- Purpose: roof of a quadcopter's electronics cage. It spaces the tops of four ribs and carries the radio receiver.
- Datum: centre line, and the roof's underside as z = 0.
- Ribs: 1.5 mm thick, upright, on the diagonals. Each has a notch from z = 0 to 1.6 that is open toward the centre and ends at radius 22. The ribs arrive one at a time from outside, each bonded into an arm that is then screwed to the frame. Together they must trap the roof, without glue or screws.
- Receiver: 22 × 28 × 7 mm, 3.5 g, 2.4 GHz, taped under the middle; signals also come from above.
- Access: a straight driver up to 4 mm thick must pass upright at x = ±13, y = ±22.5, to screws below.
- Load: handling only. Indoors.
- Yearly need: 10.

A metal roof would shade the receiver, so this is phenolic laminate. At 1.5 mm it fits the ribs' notches and is stiff enough for a 3.5 g load.

The shape is four ears on the diagonals with hollow sides. Each ear reaches radius 28 and is slotted from radius 22, so rib and plate lap by 6 mm. The sides curve in to 16.5 mm from the centre. That still covers the receiver, whose longer half is 14 mm, and leaves about 2.5 mm round each driver axis, enough for a 4 mm driver.

The slots are 1.55 mm wide on 1.5 mm ribs. That 0.05 mm of play lets them slide together by hand, but doesn't grip: the notches hold the roof up and down, and ribs at right angles hold it sideways. Until the second rib is fixed, the roof must be steadied by hand. A 1 mm cutter leaves round corners that would hold a rib off the slot's end, so each inner corner has a 1.2 mm relief. The mouths are chamfered 0.5 mm to guide the ribs in. There is also a 6 mm hole in the middle.

CAD program (CadQuery, mm):

```python
"""Top plate."""

from math import cos, radians, sin
import cadquery as cq

ARM_ANGLES = (45, 135, 225, 315)  # back right, back left, front left, front right
LEAD_IN = 0.5  # at the mouth of each slot
RIB_T, PLATE_T = 1.5, 1.5
LAP_PLAY = 0.05
RELIEF_D = 1.2  # the cutter's corner reliefs in routed slots
TOP_R = 28
TOP_WAIST = 16.5
TOP_LAP_R = 22
TOP_EAR = 7
TOP_HOLE_D = 6


def turned(x, y, angle):
    """The point (x, y) turned about the origin."""
    a = radians(angle)
    return (x * cos(a) - y * sin(a), x * sin(a) + y * cos(a))


def slot(width, lap, reach):
    """A routed slot along +x that ends square at lap and flares at its mouth at reach."""
    half = width / 2
    return (
        cq.Workplane("XY")
        .polyline([
            (lap, -half),
            (reach - LEAD_IN, -half),
            (reach + LEAD_IN, -half - 2 * LEAD_IN),
            (reach + LEAD_IN, half + 2 * LEAD_IN),
            (reach - LEAD_IN, half),
            (lap, half),
        ])
        .close()
        .extrude(PLATE_T)
        .pushPoints([(lap + RELIEF_D / 2, half), (lap + RELIEF_D / 2, -half)])
        .circle(RELIEF_D / 2)
        .extrude(PLATE_T)
    )


def cage_plate(reach, waist, ear, lap):
    """Four ears on the diagonals with hollow sides between them, each slotted for a rib."""
    plan = cq.Workplane("XY").moveTo(*turned(reach, -ear / 2, ARM_ANGLES[0]))
    for angle in ARM_ANGLES:
        plan = plan.lineTo(*turned(reach, ear / 2, angle)).threePointArc(
            turned(waist, 0, angle + 45), turned(reach, -ear / 2, angle + 90)
        )
    body = plan.close().extrude(PLATE_T).edges("|Z").fillet(1)

    rib_slot = slot(RIB_T + LAP_PLAY, lap, reach)
    for angle in ARM_ANGLES:
        body = body.cut(rib_slot.rotate((0, 0, 0), (0, 0, 1), angle))
    return body


plate = (
    cage_plate(TOP_R, TOP_WAIST, TOP_EAR, TOP_LAP_R)
    .faces(">Z")
    .workplane(origin=(0, 0, PLATE_T))
    .hole(TOP_HOLE_D)
)

result = plate
```
